This part closes the top of a robot gripper's flat gear case and steadies the two finger shafts where they come out. From a point midway between the shafts, with x toward the fingertips, the shafts are 9.96 mm thick and stand at y ±20 mm; the case runs from x −21, 68 mm wide, through 76 mm at the shafts to x 24, 44 mm wide, with M3 threads at x −17 and 19.5, y ±10.8. The fingers sweep across it 4.5 mm above the case's rim, each shaft presses sideways on it with up to 300 N as the fingers grip, and grit must stay out of the worm gears; 40 are made a year.

The lid is a bearing plate as well as a cover, so I want it as thick as the fingers allow. Four millimetres leaves 0.5 mm below them. The screws must then lie flush, so the four M3 holes are countersunk, 1.7 mm deep.

The shafts turn directly in two 10 mm holes with 0.04 mm of play. At 300 N the pressure is 300 / (10 × 4) = 7.5 MPa, and the movement is slow and short, so I leave out bushes.

The outline follows the case, with its front corners rounded 8 mm and its side corners 10 mm, so they don't catch on what the gripper reaches into. It is laser-cut from 6061-T6 plate. The holes are drilled in a jig, because their spacing must match the shaft seats in the case. The two shaft holes are then reamed to 10 H7 in the same jig: a drill alone can cut 0.1 mm oversize, which would raise the play from 0.04 to 0.14 mm.

The model, in OpenSCAD:

```openscad
// Gripper lid.

$fn = 96;
eps = 0.01;

SCREW_M = 3;
SCREW_CLEAR = 3.4;  // ISO 273 medium
NOSE_END = 315;
GRIP_WORM_D = 12;
GRIP_WHEEL_TEETH = 28;
FINGER_X = (GRIP_WORM_D + GRIP_WHEEL_TEETH) / 2;
FINGER_Z = 341;
BACK_T = 5;
BACK_HALF = 34;
GRIP_HALF = 38;
GRIP_END = 365;
GRIP_LID_T = 4;
GRIP_START = NOSE_END + BACK_T;
GRIP_LID_SCREWS = [for (x = [-10.8, 10.8], z = [324, 360.5]) [x, z]];
FINGER_SHAFT_D = 10;

module drill(d, depth) {
    translate([0, 0, -eps])
        cylinder(d = d, h = depth + 2 * eps);
}

// A 90 degree countersink from mouth down to d, its mouth at z = 0.
module funnel(mouth, d) {
    depth = (mouth - d) / 2;
    translate([0, 0, -depth])
        cylinder(r1 = d / 2, r2 = mouth / 2 + eps, h = depth + eps);
}

module countersink(m, clear, depth) {
    drill(clear, depth);
    translate([0, 0, depth])
        funnel(2.24 * m, clear);  // ISO 10642
}

// The arc that rounds corner p of a counterclockwise convex outline.
function corner(before, p, after, r) =
    let (
        a = atan2(p.y - before.y, p.x - before.x),
        b = atan2(after.y - p.y, after.x - p.x),
        turn = (b - a + 360) % 360,
        t = r * tan(turn / 2),
        centre = [p.x - t * cos(a) - r * sin(a), p.y - t * sin(a) + r * cos(a)],
        steps = ceil($fn * turn / 360)
    )
    [for (i = [0:steps])
        let (w = a + turn * i / steps)
        centre + r * [sin(w), -cos(w)]];

// A polygon; a third number rounds that corner.
module outline(points) {
    n = len(points);
    polygon([
        for (i = [0:n - 1])
            let (p = points[i])
            each len(p) > 2
                ? corner(points[(i + n - 1) % n], p, points[(i + 1) % n], p[2])
                : [p]
    ]);
}

// Seen from above: x runs from the finger shafts toward the fingertips.
module gripper_plan() {
    back = GRIP_START - FINGER_Z;
    front = GRIP_END - FINGER_Z;
    outline([
        [back, -BACK_HALF],
        [-7, -GRIP_HALF, 10],
        [9, -GRIP_HALF, 10],
        [front, -22, 8],
        [front, 22, 8],
        [9, GRIP_HALF, 10],
        [-7, GRIP_HALF, 10],
        [back, BACK_HALF]
    ]);
}

FINGER_PIVOTS = [[0, -FINGER_X], [0, FINGER_X]];

module lid() {
    difference() {
        linear_extrude(GRIP_LID_T)
            gripper_plan();
        for (p = FINGER_PIVOTS)
            translate(p)
                drill(FINGER_SHAFT_D, GRIP_LID_T);
        for (s = GRIP_LID_SCREWS)
            translate([s[1] - FINGER_Z, s[0], 0])
                countersink(SCREW_M, SCREW_CLEAR, GRIP_LID_T);
    }
}

lid();
```
